Wanted: the hub and rim of a toy's driven wheel, without its tyre. Take the wheel's inner face as zero and measure outward along the axle.

- Axle: 2 mm steel, knurled. The wheel is pressed on until its inner face meets a shoulder or a gear's back.
- Tyre: soft ring, bore 15.6 mm, 3 mm wide, 20 mm outside. It is stretched on from the inner side, starts at zero, and must not creep outward.
- The housing wall is 4.4 mm from zero on one side of the toy and 4.5 mm on the other. Gear thrust pushes one wheel of the pair toward it, and rubbing there must cost little torque.
- Loads: 35 N on the tyre; up to 47 mN m.
- Grease is present.
- Two per toy, 200,000 a year.

The wheel lives with a press fit and grease together, which cracks many stiff plastics. PP resists that and is cheap, so I mould it in PP.

The rim is 16 mm across, so the 15.6 mm tyre is stretched by about 2.5 % and grips without glue. A flange of 17.6 mm on the outer side, 1 mm thick, stops it from creeping toward the housing. The inner side has a small chamfer for fitting the tyre.

The hub keeps the full 4 mm length on the knurl, with a 1.9 mm bore and a lead-in at the inner face. Between hub and rim the wheel is hollowed from the inner side, leaving a 1.4 mm web and a rim about 1.3 mm thick. That saves material and avoids a thick section that would shrink out of round.

On the outer face a raised ring, 0.3 mm high and about 4 mm across, takes the gear thrust. It rubs at a small radius and so costs little torque.

The part in CadQuery (millimetres):

```python
"""Drive wheel."""

import cadquery as cq

PRESSED = 1.9
WHEEL_W = 4
RIM_R = 8
THRUST_H = 0.3
LEAD = 0.3

# half section as (radius, height), with the shaft's hole and a lead-in at its lower end
profile = [
    (PRESSED / 2 + LEAD, 0), (2.4, 0), (2.5, WHEEL_W - 1.4), (RIM_R - 1.3, WHEEL_W - 1.4),
    (RIM_R - 1.2, 0), (RIM_R - 0.3, 0), (RIM_R, 0.3), (RIM_R, WHEEL_W - 1),
    (RIM_R + 0.8, WHEEL_W - 1), (RIM_R + 0.8, WHEEL_W), (2.2, WHEEL_W), (1.9, WHEEL_W + THRUST_H),
    (PRESSED / 2, WHEEL_W + THRUST_H), (PRESSED / 2, LEAD),
]

wheel = cq.Workplane("XZ").polyline(profile).close().revolve(360, (0, 0, 0), (0, 1, 0))

result = wheel
```
